Four small lights on a circuit board show a battery's charge, and this part brings them to the outside of its end cap as four separate dots. Depths count inward from the cap's inner face: the cap is 1.6 mm thick and has four 2.4 mm holes in a row, 5.3 mm apart, and the board with a light behind each hole lies 7.6 mm in; nothing may come closer to the board than 1.2 mm. Spring pockets leave 19.8 mm of width, centred on the row, and a sliding latch comes down to 4 mm above the row's middle. There are 15,000 a year, with no load beyond a fingertip.

Four loose light pipes would be fiddly to place, so one bar carries them all. It is moulded in polycarbonate, and the cap's own holes locate it while it is glued.

The bar is 19.3 mm long, 3.6 mm high and 1.4 mm thick, which fits between the spring pockets and stays more than 2 mm below the latch. On its outer side four studs of 2.25 mm fill the holes and end flush with the cap. On the inner side four pegs, 2.4 mm across at the bar, run toward the lights and stop 1.4 mm from the board.

The mould parts at the bar's face, so studs and pegs form in opposite halves. The pegs taper 1° for release. Some light will leak along the bar from one dot to the next; it is thin to limit that.

The model, in OpenSCAD:

```openscad
// Light guide, placed as in the whole product: the cap's inner face is at y = 87.2, +y points out of the cap, z is up, and the row's middle is at x = 0, z = 94.

$fn = 96;

DRAFT = 1;
SLIP = 0.15;  // play of a pin in a moulded hole
PACK_FACE = 88.8;
CAP_PLATE = 1.6;
GAUGE_Z = 94;
GAUGE_PITCH = 5.3;
GAUGE_D = 2.4;
BMS_Y = 79.6;

inside = PACK_FACE - CAP_PLATE;
eps = 0.01;

// sketch x, y are -x, z
module along_y() {
    rotate([90, 0, 180]) children();
}

// A round boss of diameter d at z0, narrowing toward z1.
module peg(x, y, z0, z1, d, draft = DRAFT) {
    high = abs(z1 - z0);
    translate([x, y, z0])
        mirror([0, 0, z1 < z0 ? 1 : 0])
            cylinder(h = high, r1 = d / 2, r2 = d / 2 - high * tan(draft));
}

// A w x h plate with corners of radius r, centred on x, y at z0, narrowing toward z1.
module drafted(w, h, x, y, z0, z1, r, draft = DRAFT) {
    hull()
        for (i = [-1, 1], j = [-1, 1])
            peg(x + i * (w / 2 - r), y + j * (h / 2 - r), z0, z1, 2 * r, draft);
}

along_y() union() {
    drafted(3 * GAUGE_PITCH + 3.4, 3.6, 0, GAUGE_Z, inside, inside - 1.4, r = 1);
    for (i = [0:3]) {
        x = (i - 1.5) * GAUGE_PITCH;
        peg(x, GAUGE_Z, inside - eps, PACK_FACE, GAUGE_D - SLIP, 0);
        peg(x, GAUGE_Z, inside - 1, BMS_Y + 1.4, GAUGE_D);
    }
}
```
